Users of our gripper change its plastic fingers themselves, and each finger should come back to the same place. It is held by two M3 screws, and round each screw a small sleeve has to locate finger and aluminium jaw without play. From the joint between the two, the jaw's seat is 5 mm across and 1.4 deep, and the finger's is 5.05 mm across and 1.9 deep. Both seats have a 0.3 mm chamfer at the mouth. The pair of sleeves shares a sideways load of 50 N. It must go in by hand or with a light press and not split the finger; 16,000 a year are needed.

At 16,000 a year this is a moulded part, and PA6-GF30 takes 25 N a sleeve easily: in the jaw, the chamfers on sleeve and seat leave 0.8 mm of the 1.4 to bear, and the flutes described below leave about 3.2 mm of the width. Spread over 3.2 x 0.8 mm that is about 10 MPa.

To leave no play the sleeve is 5.1 mm across, 0.1 mm over the jaw's seat and 0.05 mm over the finger's. A plain ring with that much interference would press in hard and strain the finger. Eight shallow flutes, 0.15 mm deep, leave ribs between them that give instead.

The bore is 3.2 mm, so the M3 screw passes freely and only clamps. The length is 2.8 mm: 1.4 in the jaw, where the sleeve bottoms, and 1.4 in the finger, where 0.5 mm stays free. The gate sits at that free end, so its stub cannot hold the joint open. The other end has a 0.3 mm chamfer to start it in the jaw.

The model, in build123d:

```python
"""Centring sleeve. z = 0 is its free end in the finger; the joint lies at z = 1.4, and the jaw above it."""

from build123d import *

LEAD_IN = 0.3  # chamfer at the mouths of fits
UP = (Align.CENTER, Align.CENTER, Align.MIN)
SLEEVE_D, SLEEVE_BORE, SLEEVE_L = 5.1, 3.2, 2.8
FLUTE_D, FLUTE_DEPTH, FLUTES = 1.2, 0.15, 8  # the ribs between them give when the sleeve is pressed in

with BuildPart() as sleeve:
    Cylinder(SLEEVE_D / 2, SLEEVE_L, align=UP)
    chamfer(sleeve.edges().sort_by(Axis.Z)[-1], LEAD_IN)
    Hole(SLEEVE_BORE / 2)
    with PolarLocations((SLEEVE_D + FLUTE_D) / 2 - FLUTE_DEPTH, FLUTES, start_angle=180 / FLUTES):
        Hole(FLUTE_D / 2)

result = sleeve.part
```
